- Foothold below the side step of a riding rice transplanter, for climbing up from the field.
- Hangs from a straight horizontal steel tube, 32 mm in diameter, that runs fore and aft. Datum: the underside of that tube, 698 mm above the hard pan. The tube is straight for 130 mm either way from the middle of the foothold.
- The tread above is 750 mm over the pan, and its edge lies 17 mm outboard of the tube's axis.
- The mud surface is usually 160 mm above the pan. Mud and water can reach 300 mm, and the foothold should stay out of them.
- Load: one person carrying a mat, 1,000 N on one boot about 100 mm wide, anywhere on the foothold.
- Wet, muddy boots; outdoors.
- 200 a year.

A boot needs a bar it can find without looking, and mud must fall through. One bent tube does both, with no tool beyond the bender: 16 x 3 mm S235, bent at 30 mm radius and welded by its two ends under the step's tube.

The bar hangs 190 mm below the datum, so its top is 516 mm above the pan. That makes 356 mm from the usual mud and 234 mm more to the tread, and keeps the bar 200 mm above the deepest water. It stands 65 mm outboard, 48 mm beyond the tread's edge, so the shin clears the step.

The legs are 230 mm apart, which leaves 214 mm for a boot. The worst case is a boot against one leg. That leg takes about 750 N at 65 mm, or 49 Nm. With a 1.5 mm wall and its section modulus of 227 mm³ the bending stress would be 215 MPa, and the direct pull would add 750 / 68 = 11 MPa. That is barely under the 235 MPa yield, and leaves nothing for the jolt of a climbing step: with a factor of 1.5 the loop may see 157 MPa, and it would see 226. So the wall is 3 mm. The section modulus is then 341 mm³ and the stress 143 + 6 = 149 MPa. The loop must still be load-tested.

The legs end flat under a round tube, so they stand 2.1 mm off it at their inboard and outboard sides, where the bending is greatest. The welder fills that gap first, and then lays a 5 mm fillet all round each leg. The model below shows the tube before welding.

The model, in build123d:

```python
"""Step loop."""

from build123d import *

CUT = Mode.SUBTRACT
LOOP_TUBE = (16, 3, 30)  # with a wall of 1.5, a boot against one leg would bring it close to yield
STEP_LOOP = [(0, -115, 0), (0, -115, -45), (65, -115, -190), (65, 115, -190), (0, 115, -45), (0, 115, 0)]


def bent(points, size):
    """Sweeps tube or rod (diameter, wall, bend radius) through corners."""
    d, wall, radius = size
    with BuildLine() as path:
        FilletPolyline(*points, radius=radius)
    with BuildSketch(Plane(points[0], z_dir=Vector(points[1]) - Vector(points[0]))) as section:
        Circle(d / 2)
        if wall:
            Circle(d / 2 - wall, mode=CUT)
    sweep(section.sketch.faces(), path=path.wire())


with BuildPart() as loop:
    bent(STEP_LOOP, LOOP_TUBE)  # its ends stay flat: weld fills the 2.1 that they stand off the round tube

result = loop.part
```
